Tools are gripped against the back of this robot's palm as well as the front, and they must not slip there. The piece wanted is the soft skin for that face. It lies on a stiff plastic shell that follows the palm's outside 1.5 mm down. From the wrist's centre, with x toward the little finger and z toward the fingertips, that outside is 25 mm from the mid-plane at z = 36 and 14 at 108, and up to 99.5 mm wide; it rounds over at the top. A metal cover meets the skin along x + z = 37. The front has a skin of its own, which meets this one at the mid-plane. Four knuckles, 16 × 13 mm, come through the top edge, 12.5° apart on a 125 mm arc about (4, -12). Screws with 4.5 mm heads must be reached at (-13.5, 79), (27, 80) and (36, 44). Oily hands and tools are usual. 200 are needed yearly.

The face curves both ways and rolls over at the top, so flat sheet would pucker on it. The skin is moulded to shape instead, in NBR, which stands oil, and is bonded to its shell.

It fills the 1.5 mm that the shell leaves. Ring-shaped grooves, 0.8 mm wide and 0.3 deep, lie 2 mm apart and leave ribs of 1.2 mm for grip. They all share one centre near the wrist. Under the grooves 1.2 mm of rubber is left.

The lower edge ends on the metal cover's line, so that the two surfaces meet flush. At the top are four notches, 16.5 mm wide and reaching 6.75 mm from the mid-plane, that clear the knuckles by 0.25 mm a side; the front skin has their other halves. Three 5 mm holes pass the screws' heads and a key, so the palm can be opened without peeling the skin off.

The model, in CadQuery:

```python
"""Back pad."""

from math import cos, radians, sin
import cadquery as cq

HEAD = {1.6: 3, 2: 3.8, 2.5: 4.5, 3: 5.5, 4: 7, 6: 10}  # ISO 4762
WRIST_R = 32
PALM_ROWS = [(0, -32, 32, 32, 0.552), (18, -39, 41.5, 28.5, 0.64), (36, -43.5, 47, 25, 0.71), (54, -46, 50, 20.5, 0.77),
             (72, -47, 52, 16.5, 0.8), (90, -47, 52.5, 14.5, 0.82), (108, -46.5, 52.5, 14, 0.82)]
SLANT, PAD_EDGE_Z = 45, 37  # the line between metal cover and pad: its slant, and its z at x = 0
FAN_X, FAN_Z, FAN_R, FAN_STEP = 4, -12, 125, 12.5  # the knuckles stand on an arc
FAN = [FAN_STEP * (k - 1.5) for k in range(4)]
CROWN_R, CROWN_HALF, CROWN_ROUND = 116, 13.5, 7
PAD_T = 1.5
RIB_CENTRE, RIB_FIRST, RIB_LAST, RIB_PITCH, RIB_GAP, RIB_DEPTH = (-22, -5), 46, 116, 2, 0.8, 0.3
CARRIER_SCREWS = [(-13.5, 79), (27, 80), (36, 44)]
CARRIER_SEAT = 8.5
LINK_W = 16
LINK_T = 13
KNUCKLE_FOOT = 17
DIAGONAL = dict(xDir=(-cos(radians(SLANT)), 0, sin(radians(SLANT))), normal=(sin(radians(SLANT)), 0, cos(radians(SLANT))))
PAD_EDGE = cq.Plane(origin=(0, 0, PAD_EDGE_Z), **DIAGONAL)


def palm_loft(wall=0):
    """The front half of the palm, `wall` under its skin."""
    rows = []
    for z, x0, x1, half, full in PALM_ROWS:
        middle, y = (x0 + x1) / 2, wall - half
        left, right = x0 + wall, x1 - wall
        rows.append(
            cq.Workplane("XY", origin=(0, 0, z))
            .moveTo(left, 0)
            .bezier([(left, full * y), (middle + full * (left - middle), y), (middle, y)], includeCurrent=True)
            .bezier([(middle + full * (right - middle), y), (right, full * y), (right, 0)], includeCurrent=True)
            .close()
            .val()
        )
    return cq.Solid.makeLoft(rows)


def pad_body(wall):
    """The palm above the pad's edge, rounded over under the knuckles and notched for them."""
    fan = cq.Plane(origin=(FAN_X, 0, FAN_Z), xDir=(0, 0, 1), normal=(-1, 0, 0))
    corner = (CROWN_R - wall, wall - CROWN_HALF)
    profile = (
        cq.Sketch()
        .polygon([(0, 5), (0, -4 * CROWN_HALF), (CROWN_R / 2, wall - 2.2 * CROWN_HALF), corner, (corner[0], 5), (0, 5)])
        .vertices(cq.selectors.NearestToPointSelector((corner[0], corner[1], 0)))
        .fillet(CROWN_ROUND - wall)
    )
    crown = cq.Workplane(fan).placeSketch(profile).revolve(360, (0, 0, 0), (0, 1, 0))
    above_edge = cq.Workplane(PAD_EDGE).box(400, 400, 400, centered=(True, True, False))
    body = cq.Workplane(obj=palm_loft(wall)).intersect(crown).intersect(above_edge)
    notch = cq.Workplane("XY").box(LINK_W + 0.5, LINK_T + 0.5, KNUCKLE_FOOT).translate((0, 0, FAN_R - KNUCKLE_FOOT / 2))
    for a in FAN:
        body = body.cut(notch.rotate((0, 0, 0), (0, 1, 0), a).translate((FAN_X, 0, FAN_Z)))
    return body


def ribbed_pad_body():
    rings = [
        cq.Workplane("XZ", origin=(RIB_CENTRE[0], 1, RIB_CENTRE[1]))
        .circle(r + RIB_GAP / 2)
        .circle(r - RIB_GAP / 2)
        .extrude(WRIST_R + 2)
        .val()
        for r in range(RIB_LAST, RIB_FIRST - 1, -RIB_PITCH)
    ]
    grooves = cq.Compound.makeCompound(rings).cut(palm_loft(RIB_DEPTH))
    return pad_body(0).cut(cq.Compound.makeCompound(grooves.Solids()))


def make_front_pad():
    return ribbed_pad_body().cut(pad_body(PAD_T))


def screw_wells():
    """The ways to the screws of the plastic shell under the pad."""
    return (
        cq.Workplane("XZ", origin=(0, CARRIER_SEAT, 0))
        .pushPoints(CARRIER_SCREWS)
        .circle(HEAD[2.5] / 2 + 0.25)
        .extrude(-(WRIST_R - CARRIER_SEAT))
    )


result = make_front_pad().mirror("XZ").cut(screw_wells())
```
